A 0.4 kg battery pack in a cleaning robot must not rattle in its box. The pack is 38 mm wide and 135 mm long, with 9.4 mm rounds along its top edges, and the box's roof lies 1.0 mm above it. Measured from the middle of the pack's top, the roof has an opening for the battery's plug that is centred 10 mm to one side and 60 mm along, 16 mm across and 10 mm long, and must stay free; the part that takes up the play is wanted 60,000 times a year.

Only a soft spacer is needed, so I die-cut it from foam sheet: one stroke, no mould, and the foam takes up the spread in pack height.

The sheet is 1.5 mm thick. In the 1.0 mm gap it is squeezed by a third, which keeps it pressing even if the pack is a little low.

It measures 30 × 90 mm. The pack's flat top is only 19 mm wide between its rounds, so the middle does the work and the edges lie loosely over the rounds. With the robot upside down, the pack's 4 N spread over 19 × 90 mm is 2.3 kPa. The pad ends 45 mm from the centre, 10 mm short of the plug's opening. It is symmetrical, so it can't be put on the wrong way round. The corners have a 2 mm radius.

The model, in FreeCAD:

```python
"""Battery pad."""

import FreeCAD as App
import Part
from FreeCAD import Vector


def pane(wide, long, thick, r):
    """A plate centred on the origin, with its upright edges rounded."""
    plate = Part.makeBox(wide, long, thick, Vector(-wide / 2, -long / 2, 0))
    upright = [e for e in plate.Edges if abs(e.CenterOfMass.z - thick / 2) < 1e-6]
    return plate.makeFillet(r, upright)


thick = 1.5

piece = pane(30, 90, thick, 2)

result = piece
Part.show(result)
```
